Needed: 80,000 a year of the outer frame of a model freight truck, two to a truck, each carrying one end of two axles. Datum: the axle line midway between the axles, on the frame's inner face.

- Axles 26 mm apart. Their 0.8 mm ends reach 3.0 mm past the inner face, and 3.3 mm with end play. The 1.6 mm shaft reaches up to 0.6 mm past it, then tapers over 0.9 mm.
- A 4 mm washer on each axle rubs on the inner face.
- A steel tab of the cross member, 7.6 mm wide and 1.2 mm thick, comes through 2.8 mm above the axle line. Its end is spread 3 mm outside the inner face.
- The rail top is 6.3 mm below the axle line. There is 11 mm of room outward.
- Load: a quarter of a 150 g car. The axles must turn easily.
- It should look like a truss frame with coil springs and journal boxes.

Zinc die casting gives the truss, coil springs and box lids in one shot, all drawn along the axles. The truss is 2.2 mm thick with two windows.

Each journal is a blind 1 mm hole, 3.5 mm deep, so an axle end at full play still misses its floor by 0.2 mm and thrust stays on the washer. The boxes stand 4.7 mm out to cover the holes. A cored lead, tapering from 2.4 to 1.2 mm, clears the thicker shaft and guides the axle in. The holes are drilled after painting, so that the axles run on bare metal.

The tab's slot is 7.7 × 1.3 mm, which leaves 0.1 mm of play. A boss round it brings the thickness to 3 mm, where the tab's end is spread. The slot is long and flat, so it also keeps the frame from tipping on the tab.

CAD program (FreeCAD, mm):

```python
"""Side frame. x along the track, y up from the axles, z outward from the inner face."""

import math

import FreeCAD as App
import Part
from FreeCAD import Vector

DRAFT = 1
FLANGE_R = 7.6
AXLE_Z = FLANGE_R
WHEELBASE = 26
SIDE_T = 2.2
SIDE_TOP = 6
JOURNAL_W, JOURNAL_L = 4.2, 4.7
JOURNAL_D, JOURNAL_DEPTH, LEAD_D, LEAD_L = 1, 3.5, (2.4, 1.2), 1.6
TRUSS = [(4.6, -4.4), (10.5, -1.6), (14.2, -1.6), (14.2, 3.2), (4.6, SIDE_TOP)]
TRUSS_WINDOW = [(5.2, 4), (5.2, -2.2), (9.4, -0.2), (9.4, 2.7)]
PANEL_T, PANEL_W, PANEL_FOOT, COIL_X, COIL_R, COIL_PITCH, COILS = 1.4, 7.4, -3.3, 1.8, 1.3, 0.85, 5
BOLSTER_Z = 11
BOLSTER_T = 1.2
TAB_W = 7.6
TAB_PLAY = 0.1
SLOT_BOSS, SLOT_L, SLOT_MOUTH = (9.8, 3.2), 3, 0.3


def both(values):
    return [side * v for v in values for side in (-1, 1)]


def rounded(points, radius):
    """A closed wire through the points with rounded corners."""
    points = [Vector(x, y, 0) for x, y in points]
    corners = []
    for i, p in enumerate(points):
        back = (points[i - 1] - p).normalize()
        ahead = (points[(i + 1) % len(points)] - p).normalize()
        half = back.getAngle(ahead) / 2
        reach = radius / math.tan(half)
        middle = p + (back + ahead).normalize() * (radius / math.sin(half) - radius)
        corners.append((p + back * reach, middle, p + ahead * reach))
    edges = []
    for i, corner in enumerate(corners):
        edges.append(Part.Arc(*corner).toShape())
        edges.append(Part.LineSegment(corner[2], corners[(i + 1) % len(corners)][0]).toShape())
    return Part.Wire(edges)


def drafted(points, draft):
    """A prism through the truss with rounded corners; it narrows outward for a positive draft."""
    foot = rounded(points, 0.5)
    top = foot.makeOffset2D(-SIDE_T * math.tan(math.radians(draft)), join=2).Wires[0]
    top.translate(Vector(0, 0, SIDE_T))
    return Part.makeLoft([foot, top], True, True)


def tapered_block(center, width, length, height, taper):
    """A block on a centred rectangle; it narrows from there towards its other end."""
    inset = abs(height) * math.tan(math.radians(taper))
    wires = []
    for z, d in ((0, 0), (height, inset)):
        x, y = width / 2 - d, length / 2 - d
        corners = [(-x, -y), (x, -y), (x, y), (-x, y), (-x, -y)]
        wires.append(Part.makePolygon([center + Vector(u, v, z) for u, v in corners]))
    return Part.makeLoft(wires, True, True)


drilled = True

journals, coil_h = [(x, 0) for x in both([WHEELBASE / 2])], COILS * COIL_PITCH
slot_y = BOLSTER_Z - BOLSTER_T / 2 - AXLE_Z

# Truss with two windows
outline = TRUSS + [(-x, y) for x, y in reversed(TRUSS)]
window = drafted(TRUSS_WINDOW, -2 * DRAFT)
side = drafted(outline, 2 * DRAFT).cut(window).cut(window.mirror(Vector(0, 0, 0), Vector(1, 0, 0)))

# Spring opening and coil springs in relief
side = side.cut(
    tapered_block(Vector(0, PANEL_FOOT + coil_h / 2, SIDE_T), PANEL_W, coil_h, PANEL_T - SIDE_T, 5)
)
coil = [(COIL_R - 0.3 * (i % 2 == 0), i * COIL_PITCH / 2) for i in range(2 * COILS + 1)]
for x in both([COIL_X]):
    base = Vector(x, PANEL_FOOT, PANEL_T)
    profile = [base + Vector(r, h, 0) for r, h in [(0, 0), *coil, (0, coil_h), (0, 0)]]
    side = side.fuse(Part.Face(Part.makePolygon(profile)).revolve(base, Vector(0, 1, 0), 360))

# The slot that holds the frame level on the bolster's tab
side = side.fuse(tapered_block(Vector(0, slot_y, SIDE_T), *SLOT_BOSS, SLOT_L - SIDE_T, 5))
slot_draft = 2 * SLOT_L * math.tan(math.radians(DRAFT / 2))
side = side.cut(
    tapered_block(
        Vector(0, slot_y, 0),
        TAB_W + TAB_PLAY + slot_draft,
        BOLSTER_T + TAB_PLAY + slot_draft,
        SLOT_L,
        DRAFT / 2,
    )
).removeSplitter()
mouth = App.BoundBox(
    -TAB_W / 2 - 0.3, slot_y - BOLSTER_T / 2 - 0.3, -0.1,
    TAB_W / 2 + 0.3, slot_y + BOLSTER_T / 2 + 0.3, 0.1,
)
side = side.makeChamfer(SLOT_MOUTH, [e for e in side.Edges if mouth.isInside(e.BoundBox)])

# Journal boxes with their lids
for x, y in journals:
    side = side.fuse(tapered_block(Vector(x, y, 0), JOURNAL_W, JOURNAL_W, JOURNAL_L, DRAFT))
side = side.removeSplitter()
tops = [f for f in side.Faces if f.CenterOfMass.z > JOURNAL_L - 0.01]
side = side.makeChamfer(0.6, [e for f in tops for e in f.Edges])
for x, y in journals:
    side = side.fuse(Part.makeCone(1.2, 0.7, 0.35, Vector(x, y, JOURNAL_L)))
    side = side.cut(Part.makeCone(LEAD_D[0] / 2, LEAD_D[1] / 2, LEAD_L, Vector(x, y, 0)))
    if drilled:
        side = side.cut(Part.makeCylinder(JOURNAL_D / 2, JOURNAL_DEPTH, Vector(x, y, 0)))

result = side.removeSplitter()
Part.show(result)
```
